Top half of a 143 mm ball that houses a tilting camera head, in an indoor pet robot. Origin at the ball's centre, z up, front toward -y.

- Lower half: rim at z 0. A lip of radius 69.5 to 70.4 rises 2.2 mm, out to x ±57, with none in front within x ±32.
- Its posts end at x ±51.1, y ±37.3, z 12. A 2.9 mm screw stands 7.5 mm out of each.
- Head: radius 68.5 within x ±31, turning about x. Only its pivots, close to the axis, reach farther out.
- Window: continues one 52.6 mm wide at the rim. It must clear a laser up to 66° elevation and stop below 70°, where the head's face ends.
- Round end caps at both sides: groove floor radius 25.3, x 63.75 to 65.35, opening to 63.6 to 65.65 at radius 28.85.
- Crest piece on top: bosses at x 0, y 12 and 34, ending at z 72.3 and 66.0, for 2.2 mm screws with 1.8 mm heads.
- 50,000 a year; -10 to 50 °C.

The head leaves little room, so the wall decides most of this part. At 2 mm its inside lies at radius 69.5, 1 mm clear of the head. I mould it in ABS with a straight pull along z and no slides.

A crest screw under a plain wall would hang down to radius 67.7 and catch the head. So the two seats are raised outward, 1.4 mm thick, and the heads sink into 4.8 mm wells.

Four 6 mm bosses meet the lower posts at z 12, each tied to the wall by a rib. The rim stops at z 0.3, so the screws close on the posts and leave an even seam. A rebate takes the lip with 0.15 mm of play. At each side a tapered tongue, 1.3 mm wide at its tip, enters the cap's groove and holds the cap without screws.

The window ends at 68.5°, between the laser's limit and the face's edge, with a bevel round it. A fine ring groove runs round each side.

The part in FreeCAD (millimetres):

```python
"""Upper shell."""

import math
import FreeCAD as App
import Part
from FreeCAD import Vector

BALL_R = 71.5
WALL = 2.0
ROOM_R = BALL_R - WALL
CONE_ANGLE = 34  # the ball runs out into a cone on each side
RING_R, RING_WIDTH, RING_DEPTH = 36.8, 0.9, 0.25
SEAM = 0.3
LIP_R, LIP_H, LIP_PLAY = 70.4, 2.2, 0.15
LIP_FROM_X, LIP_TO_X = 32.0, 57.0
WELL_X = 51.1
WELL_Y = 37.3
WELL_SEAT_Z = 10.0
DRAFT = 0.6
WINDOW_HALF, WINDOW_CORNER = 26.3, 10.0
WINDOW_LOW, WINDOW_HIGH = -12.7, 68.5
BEVEL_WIDTH, BEVEL_DEPTH = 2.2, 1.5
CAP_R = 29.1
TONGUE_R, TONGUE_IN_X, TONGUE_OUT_X, TONGUE_TAPER = 25.6, 63.6, 65.5, 0.3
RIDGE_SCREWS = [(12.0, 70.9), (34.0, 64.6)]  # y, and z of the seat
RIDGE_SEAT_T = 1.4
RIB_T = 1.1
SMALL_CLEAR = 2.5
LARGE_PILOT = 2.3
LARGE_BOSS = 6.0
X, Z = Vector(1, 0, 0), Vector(0, 0, 1)
SIDES = (1, -1)
WELLS = [(a * WELL_X, b * WELL_Y) for a in SIDES for b in SIDES]


def sin(degrees):
    return math.sin(math.radians(degrees))


def cos(degrees):
    return math.cos(math.radians(degrees))


def tan(degrees):
    return math.tan(math.radians(degrees))


def cone_x(r, radius=BALL_R):
    """Where the side cone that touches a sphere of that radius is r from the tilt axis."""
    return (radius - r * sin(CONE_ANGLE)) / cos(CONE_ANGLE)


def peg(tip, way, length, d, draft=DRAFT):
    """A round boss or hole, d across at its tip, that widens by the draft along way."""
    if draft:
        return Part.makeCone(d / 2, d / 2 + length * tan(draft), length, Vector(tip), way)
    return Part.makeCylinder(d / 2, length, Vector(tip), way)


def pilot(mouth, way, depth, d):
    """The cored hole for a thread-forming screw, d across where the thread bites, with its lead-in."""
    return [peg(Vector(mouth) + way * depth, -way, depth, d - 2 * (depth - 3) * tan(DRAFT)),
            peg(Vector(mouth) + way * 0.4, -way, 0.4, d - 0.1, 45)]


def slab(tip, length, w, h, across):
    """An upright rib, w (along across) by h at its tip, that widens by the draft along z."""
    grow = length * tan(DRAFT)
    rib = Part.makeWedge(-w / 2, 0, -h / 2, -h / 2 - grow, -w / 2 - grow,
                         w / 2, length, h / 2, h / 2 + grow, w / 2 + grow)
    angle = math.degrees(math.atan2(across.y, across.x))
    rib.Placement = App.Placement(tip, App.Rotation(Z, angle) * App.Rotation(X, 90))
    return rib


def turned(points):
    """A body of revolution about z from (r, z) corners."""
    corners = [Vector(r, 0, z) for r, z in points]
    return Part.Face(Part.makePolygon(corners + corners[:1])).revolve(Vector(), Z, 360)


def ball_body(radius, end):
    """The ball with its two cones, about the tilt axis. end: the (x, r) corners that close each cone."""
    half = [(radius * cos(CONE_ANGLE), radius * sin(CONE_ANGLE)), *end]
    corners = [Vector(x, r, 0) for x, r in half] + [Vector(-x, r, 0) for x, r in half[::-1]]
    arc = Part.Arc(corners[-1], Vector(0, radius, 0), corners[0]).toShape()
    profile = Part.Wire([arc, *Part.makePolygon(corners).Edges])
    return Part.Face(profile).revolve(Vector(), X, 360)


def skin():
    """The outside of both shells, with the ring groove on each cone."""
    half = RING_WIDTH / 2 * cos(CONE_ANGLE)
    groove = [(cone_x(RING_R + half), RING_R + half),
              (cone_x(RING_R) - RING_DEPTH * cos(CONE_ANGLE), RING_R - RING_DEPTH * sin(CONE_ANGLE)),
              (cone_x(RING_R - half), RING_R - half)]
    return ball_body(BALL_R, [*groove, (cone_x(CAP_R), CAP_R), (cone_x(CAP_R), 0)])


def room():
    """The inside of both shells, with the openings and tongues for the side caps."""
    root_r = (ROOM_R - TONGUE_IN_X * cos(CONE_ANGLE)) / sin(CONE_ANGLE)
    return ball_body(ROOM_R, [(TONGUE_IN_X, root_r), (TONGUE_IN_X + TONGUE_TAPER, TONGUE_R), (TONGUE_OUT_X - TONGUE_TAPER, TONGUE_R),
                              (TONGUE_OUT_X, CAP_R - 0.1), (BALL_R, CAP_R - 0.1), (BALL_R, 0)])


def mid_wall():
    """Bosses and ribs end inside the wall."""
    radius = BALL_R - WALL / 2
    return ball_body(radius, [(cone_x(CAP_R + 2, radius), CAP_R + 2), (cone_x(CAP_R + 2, radius), 0)])


def window_points(grow):
    """Directions from the ball's centre to the window's edge, moved out by grow: the ends and middles of its eight arcs."""
    edge_r = BALL_R - BEVEL_DEPTH
    corner, more = math.degrees(WINDOW_CORNER / edge_r), math.degrees(grow / edge_r)
    aside = math.degrees(math.asin(WINDOW_HALF / edge_r)) - corner
    inset = math.degrees(math.asin(sin(corner) / cos(aside)))

    def way(side, up):
        return Vector(sin(side), -cos(side) * cos(up), cos(side) * sin(up))

    def corner_arc(end, sense):
        centre, outward = way(aside, end - sense * inset), way(aside + 90, end - sense * inset)
        beyond = way(0, end + sense * 90)
        onward = (beyond - centre * beyond.dot(centre)).normalize()
        between = (outward + onward).normalize()
        return [centre * cos(corner + more) + t * sin(corner + more) for t in (outward, between, onward)]

    side = [*corner_arc(WINDOW_LOW, -1)[::-1], way(aside + corner + more, (WINDOW_LOW + WINDOW_HIGH) / 2), *corner_arc(WINDOW_HIGH, 1)]
    return [*side, way(0, WINDOW_HIGH + more), *[Vector(-p.x, p.y, p.z) for p in side[::-1]], way(0, WINDOW_LOW - more)]


def window():
    """The front window: a short land, then the bevel."""
    middle = (WINDOW_LOW + WINDOW_HIGH) / 2
    ahead, edge_r = Vector(0, -cos(middle), sin(middle)), BALL_R - BEVEL_DEPTH
    inner, edge, outer = window_points(-0.6), window_points(0), window_points(2 * BEVEL_WIDTH)
    rings = [[p * (45 / p.dot(ahead)) for p in inner], [p * (edge_r - 1.2) for p in inner], [p * edge_r for p in edge],
             [p * (BALL_R + BEVEL_DEPTH) for p in outer], [p * (80 / p.dot(ahead)) for p in outer]]
    wires = [Part.Wire([Part.Arc(r[k], r[k + 1], r[(k + 2) % 16]).toShape() for k in range(0, 16, 2)]) for r in rings]
    return Part.makeLoft(wires, True, True)


def lip(outer_r, inner_r, height, more=0.0):
    """The lip of the seam, or its rebate: an arc round the back and one on each side of the window."""
    ring = turned([(inner_r, -0.5), (outer_r, -0.5), (outer_r, height - 0.5), (outer_r - 0.3, height), (inner_r, height)])
    to_x, from_x = LIP_TO_X + more, LIP_FROM_X - more
    ring = ring.common(Part.makeBox(2 * to_x, 3 * BALL_R, 20, Vector(-to_x, -1.5 * BALL_R, -10)))
    return ring.cut(Part.makeBox(2 * from_x, BALL_R, 20, Vector(-from_x, -1.5 * BALL_R, -10)))


def ridge_screw_wells():
    """The ridge's screw heads lie sunk, clear of the face."""
    wells = []
    for y, z in RIDGE_SCREWS:
        wells.append(peg((0, y, z), -Z, 9, 4.8))
        wells.append(peg((0, y, z), Z, RIDGE_SEAT_T, SMALL_CLEAR, 0))
    return wells


boss_z = WELL_SEAT_Z + WALL
parts = []
for x, y in WELLS:
    parts.append(peg((x, y, boss_z), Z, 25, LARGE_BOSS))
    outward = Vector(x, y, 0).normalize()
    parts.append(slab(outward * (ROOM_R - 1.5) + Z * (boss_z + 1), 12, 5.0, RIB_T, outward))
bosses = parts[0].multiFuse(parts[1:]).common(mid_wall())

shell = skin()
for y, z in RIDGE_SCREWS:
    shell = shell.fuse(peg((0, y, z + RIDGE_SEAT_T), -Z, 10, 7.8))
shell = shell.cut(room())
shell = shell.common(Part.makeBox(4 * BALL_R, 4 * BALL_R, 2 * BALL_R, Vector(-2 * BALL_R, -2 * BALL_R, SEAM)))
shell = shell.cut(lip(LIP_R + LIP_PLAY, ROOM_R - 1, LIP_H + LIP_PLAY, 0.3))
shell = shell.cut(window())
shell = shell.fuse(bosses).removeSplitter()
for well in ridge_screw_wells():
    shell = shell.cut(well)
for x, y in WELLS:
    for hole in pilot((x, y, boss_z), Z, 14, LARGE_PILOT):
        shell = shell.cut(hole)

result = shell
Part.show(result)
```
